Inside a robot's forearm, one shaft carries wrist torque forward while a second shaft turns inside it. Distances are from the elbow axis.

- Two ball bearings, 30 × 47 × 9 mm, at 198 to 207 and 1,073 to 1,082.
- Rear wheel, 30 mm bore, at 163 to 198. Front gear, 30 mm bore, at 1,082 to 1,104. Both must be removable and fixed endwise.
- Oil seals for a 32 mm shaft run just inside both bearings.
- The inner shaft is 16 mm, on a needle bearing 22 mm outside and 14 mm long at each end.
- Thrust washers bear on both shaft ends, at 159 and 1,109.
- Peak torque 48 Nm, reversing, at about 430 rpm. Twist shows up as error at the tool.

Make 1,500 a year.

Twist matters more than strength here, so the middle keeps the full 32 mm that the seals allow, with a 21 mm bore round the 16 mm inner shaft. Over 915 mm between the gears, 48 Nm twists it by 48,000 × 915 / (80,000 × 83,900) = 0.0065 rad, or 0.4°.

Ground 42CrMo4 tube saves boring 950 mm of bar. Only the ends are turned and bored, the keyseats milled and the journals ground. The step from 32 to 30 mm is the shoulder for each bearing, and the bore opens to 22 mm for the needle bearings.

Both gears sit on low keys, 6 × 4 × 20 mm, sunk 2.5 mm. Over the needle bearing that leaves 1.5 mm of wall; a standard 6 × 6 key, sunk 3.5 mm, would leave 0.5 mm. The key's side carries 3,200 N on 1.5 × 14 mm, about 150 MPa. A circlip groove outside each gear holds it endwise, and both gears come off over the ends.

CAD program (CadQuery, mm):

```python
"""Outer shaft."""

import cadquery as cq

LEAD = 0.5  # lead-in chamfer of seats and shaft ends
KEYED = 0.03  # a shaft is this much under the bore of its keyed wheel
END_FLOAT = 0.1


def journal_of(bore):
    """Shaft fit k5 to m5."""
    return bore + (0.01 if bore < 25 else 0.015 if bore < 50 else 0.025)


UPPER_ARM = 1270
KEY_6_LOW = (6, 2.5, 20)  # DIN 6885: width, depth in the shaft, length
BALL_61906_BORE, BALL_61906_WIDTH = 30, 9
NEEDLE_16_OUTSIDE = 22
WHEEL_6_END = 158
CENTRE_6_START = -160  # from the wrist centre
WRIST_SEAM = -188  # from the wrist centre
TUBE_END = UPPER_ARM + WRIST_SEAM


def keyway(key, shaft, middle):
    """A DIN 6885 keyseat on the +x side of a shaft that lies along z."""
    width, depth, length = key
    return (
        cq.Workplane("YZ", origin=(shaft / 2 - depth, 0, middle))
        .slot2D(length, width, 90)
        .extrude(depth + 1.1)
    )


THRUST_WASHER = 1  # thickness; one at each end of the outer shaft locates the inner one
OUTER_START = WHEEL_6_END + THRUST_WASHER
OUTER_END = UPPER_ARM + CENTRE_6_START - THRUST_WASHER - END_FLOAT
OUTER_GROOVES = [(28.6, 161.4, 163), (28.6, UPPER_ARM - 166, UPPER_ARM - 164.4)]  # (diameter, from z, to z)
OUTER_KEYS = [(KEY_6_LOW, 30, 178), (KEY_6_LOW, 30, UPPER_ARM - 177)]

seat = (30 - KEYED) / 2
journal = journal_of(BALL_61906_BORE) / 2
tube = 32 / 2
needle = NEEDLE_16_OUTSIDE / 2
bore = 21 / 2

# (radius, z): up the outside, then down the bore
profile = [
    (seat - LEAD, OUTER_START),
    (seat, OUTER_START + LEAD),
    (seat, 198),
    (journal, 198),
    (journal, 207),
    (tube, 207),
    (tube, TUBE_END - BALL_61906_WIDTH),
    (journal, TUBE_END - BALL_61906_WIDTH),
    (journal, TUBE_END),
    (seat, TUBE_END),
    (seat, OUTER_END - LEAD),
    (seat - LEAD, OUTER_END),
    (needle + LEAD, OUTER_END),
    (needle, OUTER_END - LEAD),
    (needle, OUTER_END - 15),
    (bore, OUTER_END - 15),
    (bore, 174),
    (needle, 174),
    (needle, OUTER_START + LEAD),
    (needle + LEAD, OUTER_START),
]
piece = cq.Workplane("XZ").polyline(profile).close().revolve(360, (0, 0), (0, 1))

for d, z0, z1 in OUTER_GROOVES:
    piece = piece.cut(cq.Workplane("XY", origin=(0, 0, z0)).circle(d / 2 + 3).circle(d / 2).extrude(z1 - z0))

for key in OUTER_KEYS:
    piece = piece.cut(keyway(*key))

result = piece
```
